Switchgear at up to 1000 V DC sits on a plate between two end walls. Design the cover that shuts it in. Heights are from the plate, x from the middle, y from the front wall's outer face.

- End walls: x ±317.5, 207.5 high, at y 0 to 2 and 620 to 622.
- Threads M5 in the plate at x ±338, y 70, 310 and 550.
- Cables inside reach a height of 190.
- Outside, a frame rail crosses 247 up, over y 0 to 40, and cable looms pass at x 343 on the right, from 90 up.
- Fuse cartridges lie at y 124 to 176 (x -250 and 250) and 482 to 534 (x 150), 43 to 81 high. They must be changed from the left, where the cabinet's frame ends at x -457, without taking the cover off.
- That opening gets a lid with four M5 screws at y 67 and 543, heights 28 and 184.
- 200 a year.

The end walls already exist, so the cover only needs a roof, two sides and two feet: one sheet with four bends. I take 2 mm 5052 aluminium, laser cut and folded. It is light to lift out over the cables and needs no coating.

It is 640 wide and 212 high outside. Inside, the roof lies at 210, 20 above the highest cables and 2.5 above the end walls. The sides stay 23 short of the looms. It runs from y 0.5 to 622, so it covers both walls' edges.

The feet turn outward to x ±348, where the six screws can be reached from above. To come out, the cover is slid back 40 from under the rail and then lifted. Its right foot reaches 5 under the looms, which are pressed aside meanwhile.

The left side has a window 460 x 140, from y 75 to 535 and 36 to 176 high. It spans both groups of cartridges. Its corners are rounded to 20, which hides 3 of the last cartridge's lower corner; that comes clear as the cartridge is lifted off its base. Four holes beside it take clinch nuts, since no hand can hold a nut inside the live box.

The window alone doesn't serve the cartridge at x 250. That lies 707 from the frame's outer face, and an average arm grips at about 670. So I ask the switchgear's designer to let this fuse, which guards the DC inlet, change places with the inlet's current shunt at x -50. Both have the same base. The shunt's sense lead moves with it, and its two wires are crossed, since the current runs the other way there. That brings the fuse to 407; it then lies in the inlet's other pole, where it breaks a short between the two just as well. The farthest cartridge is then the one at x 150, at 607. The fuse keeps its y and its height, so the window suits its new place. The swap isn't made yet; until it is, this one fuse can't be changed from the left as the brief asks.

CAD program (CadQuery, mm):

```python
"""Box cover. The front wall's outer face is at y = 670 here; z = 0 is the plate."""

import cadquery as cq

SIDES = (1, -1)
SHEET = 2
STATIONS = (84, 690, 1260, 1796)
TUBE = 40
BULKHEAD_Y = STATIONS[1] - TUBE / 2
BOX_HALF = 320
BOX_H = 212
BOX_Y = (BULKHEAD_Y, 1290)
BOX_LIP = 28
BOX_SCREWS = [(s * (BOX_HALF + 18), y) for s in SIDES for y in (740, 980, 1220)]
SERVICE_AT = (975, BOX_H / 2)
SERVICE_WINDOW = (460, 140)
SERVICE_SCREWS = [(a * 238, b * 78) for a in SIDES for b in SIDES]

CLINCH = {3: (4.2, 6.3, 1.5), 4: (5.4, 7.9, 2), 5: (6.4, 8.7, 2), 6: (8.7, 11, 4)}  # hole, body, height

w = BOX_HALF
inner = SHEET  # inside bend radius
outer = inner + SHEET

# Half the section of the bent sheet, mirrored and extruded towards the front
cover = (
    cq.Workplane("XZ", origin=(0, BOX_Y[1] + SHEET, 0))
    .moveTo(0, BOX_H)
    .hLineTo(w - outer)
    .tangentArcPoint((outer, -outer))
    .vLineTo(SHEET + inner)
    .tangentArcPoint((inner, -inner))
    .hLineTo(w + BOX_LIP)
    .vLineTo(0)
    .hLineTo(w - SHEET + outer)
    .tangentArcPoint((-outer, outer))
    .vLineTo(BOX_H - SHEET - inner)
    .tangentArcPoint((-inner, inner))
    .hLineTo(0)
    .mirrorY()
    .extrude(BOX_Y[1] + SHEET - (BOX_Y[0] + 0.5))
)

# Screw holes in the lips
cover = cover.cut(cq.Workplane("XY").pushPoints(BOX_SCREWS).circle(6.6 / 2).extrude(SHEET))

# Service window and its clinch nut holes in the wall at -x
service = cq.Workplane("YZ", origin=(-w, *SERVICE_AT))
window = service.rect(*SERVICE_WINDOW).extrude(SHEET).edges("|X").fillet(20)
screws = service.pushPoints(SERVICE_SCREWS).circle(CLINCH[5][0] / 2).extrude(SHEET)
cover = cover.cut(window).cut(screws)

result = cover
```
